This part closes the rear and right side of a laser cutter's carriage against metal dust and carries its front door. From the middle of the carriage plate's rear edge, at its underside, M5 threads lie 90 mm each way, 12.5 mm up, and on a right flank at 128 mm, 289 mm forward, 55 and 130 mm up; bellows leave sideways between 73 and 297 mm forward, below 18 mm; a set screw is turned from behind at 15 mm up; the left wall's flange ends 105 mm left; a hatch needs 105 mm each way from 108 mm up to the roof at 325 mm, with M4 nuts 115 mm right, 160 and 270 mm up; lines enter beyond 80 mm left, above 80.5 mm. The door, 375 mm forward, hangs on the right at -60 and 255 mm and pulls with 92 N; 200 a year.

Rear and right side come from one 2 mm DC01 sheet with a single upright bend, laser-cut and powder coated. The inner faces lie directly on the carriage plate's edge and on the flank, so four 5.5 mm holes are all the fixing it needs.

The lower edge follows what it must miss. Over the bellows it is cut 3 mm clear, above and at both ends. In front of them the side runs down to -140 mm, because the lower hinge needs metal at -60 mm.

Behind, the wall goes up only to 108 mm. Above that a 25 mm strip stays beside the bend and takes the hatch's two nuts on the right. At the left end a notch 25 mm wide joins the hatch opening from below, so lines can be laid in from above with their plugs on.

A 10 mm hole in the middle lets a hex key reach the set screw. Long cut edges are broken 0.3 mm.

CAD program (OpenSCAD, mm):

```openscad
// Hood. Back and right side; the left side's short flange is butt-welded to the back.
// The origin lies 170 mm forward of the middle of the carriage plate's rear edge, at its underside; y runs forward, z up.

$fn = 96;
eps = 0.01;

SHEET = 2;
EDGE_BREAK = 0.3;  // on cut edges that a hand meets
BLOCK_H = 30;
DRIVE_Z = 50;
DRIVE_PLATE_T = 10;
PLATE_T = 25;
RISER_H = 87;
BEAM = 150;
SEAT = 4;
BEAM_Z = PLATE_T + RISER_H + BEAM / 2;
CAP_Y = 15;
CARRIAGE_Z = BEAM_Z + BEAM / 2 + SEAT + BLOCK_H;
HOOD_W = 260;
HOOD_Y0 = -172;
HOOD_Y1 = 205;
HOOD_Z0 = -140;
HOOD_Z1 = 327;
HOOD_HOLE_X = -80;
HOOD_HOLE_Z = 100.5;
HOOD_HOLE_H = 40;
HATCH_W = 210;
HATCH_LAP = 20;
HATCH_Z = 108;
HATCH_R = 8;
KEY_HOLE = 10;
CLINCH_HOLE = 5.4;
SCREW_HOLE = 5.5;
BASE_Y0 = BEAM / 2 + SEAT + BLOCK_H;
X_BELLOWS_W = 224;
X_BELLOWS_Z = 314;

near = CAP_Y - X_BELLOWS_W / 2 - 3;
far = CAP_Y + X_BELLOWS_W / 2 + 3;
over = X_BELLOWS_Z - CARRIAGE_Z + 3;
top = HOOD_Z1 - SHEET;
bend_r = SHEET;  // inside
bend_x = HOOD_W / 2 - SHEET - bend_r;
bend_y = HOOD_Y0 + SHEET + bend_r;

// Upright sheet along +x; its top, bottom and far end have broken edges.
module flange(length, z0) {
    hull() {
        translate([-eps, EDGE_BREAK, z0])
            cube([length + eps, SHEET - 2 * EDGE_BREAK, top - z0]);
        translate([-eps, 0, z0 + EDGE_BREAK])
            cube([length + eps - EDGE_BREAK, SHEET, top - z0 - 2 * EDGE_BREAK]);
    }
}

module bend() {
    translate([bend_x, bend_y, 0])
        rotate([0, 0, -90])
            rotate_extrude(angle = 90)
                hull() {
                    translate([bend_r + EDGE_BREAK, 0])
                        square([SHEET - 2 * EDGE_BREAK, top]);
                    translate([bend_r, EDGE_BREAK])
                        square([SHEET, top - 2 * EDGE_BREAK]);
                }
}

// Cuts a convex outline through a sheet centred on z = 0 and breaks both rims.
module opening() {
    linear_extrude(SHEET + 2 * eps, center = true) children();
    for (m = [0, 1])
        mirror([0, 0, m])
            hull() {
                translate([0, 0, SHEET / 2 - EDGE_BREAK])
                    linear_extrude(eps) children();
                translate([0, 0, SHEET / 2 + eps])
                    linear_extrude(eps) offset(delta = EDGE_BREAK + eps) children();
            }
}

module in_back() {
    translate([0, HOOD_Y0 + SHEET / 2, 0]) rotate([90, 0, 0]) children();
}

module in_side() {
    translate([(HOOD_W - SHEET) / 2, 0, 0]) rotate([90, 0, 90]) children();
}

module drill(d, points) {
    for (p = points)
        translate(p) cylinder(d = d, h = 2 * SHEET, center = true);
}

// Sheet along the hood's plan
module hood_wall() {
    translate([bend_x, HOOD_Y0, 0])
        mirror([1, 0, 0]) flange(bend_x + HATCH_W / 2, 0);
    bend();
    translate([HOOD_W / 2, bend_y, 0])
        rotate([0, 0, 90]) flange(HOOD_Y1 - bend_y, 0);
    // front leg, down to the hood's lower edge
    translate([HOOD_W / 2, 0, 0])
        rotate([0, 0, 90]) flange(HOOD_Y1, HOOD_Z0);
}

difference() {
    hood_wall();

    // cut away over beam and bellows; the short upright edge stays sharp
    intersection() {
        in_side() opening()
            translate([near - 1, HOOD_Z0 - 5])
                square([far - near + 1, over - HOOD_Z0 + 5]);
        translate([0, near, HOOD_Z0 - 10])
            cube([HOOD_W, HOOD_Y1 - near, HOOD_Z1 - HOOD_Z0]);
    }

    // notch at the left end; its short lower edge stays sharp
    intersection() {
        in_back() opening()
            translate([-HOOD_W / 2, HOOD_HOLE_Z - HOOD_HOLE_H / 2 - 1])
                square([HOOD_HOLE_X + HOOD_W / 2, HOOD_HOLE_H + 1]);
        translate([-HOOD_W, HOOD_Y0 - SHEET, HOOD_HOLE_Z - HOOD_HOLE_H / 2])
            cube([HOOD_W, 3 * SHEET, 2 * HOOD_HOLE_H]);
    }

    // hatch
    in_back() opening()
        offset(r = HATCH_R) offset(delta = -HATCH_R)
            translate([-HOOD_W / 2, HATCH_Z])
                square([HOOD_W / 2 + HATCH_W / 2, HOOD_Z1 + HATCH_R - HATCH_Z]);

    in_back() {
        drill(CLINCH_HOLE, [for (z = [160, 270]) [(HATCH_W + HATCH_LAP) / 2, z, 0]]);  // for clinch nuts
        drill(SCREW_HOLE, [for (x = [-90, 90]) [x, PLATE_T / 2, 0]]);
        drill(KEY_HOLE, [[0, DRIVE_Z - BLOCK_H - DRIVE_PLATE_T / 2, 0]]);
    }
    in_side()
        drill(SCREW_HOLE, [for (z = [55, 130]) [BASE_Y0 + 10, z, 0]]);
}
```
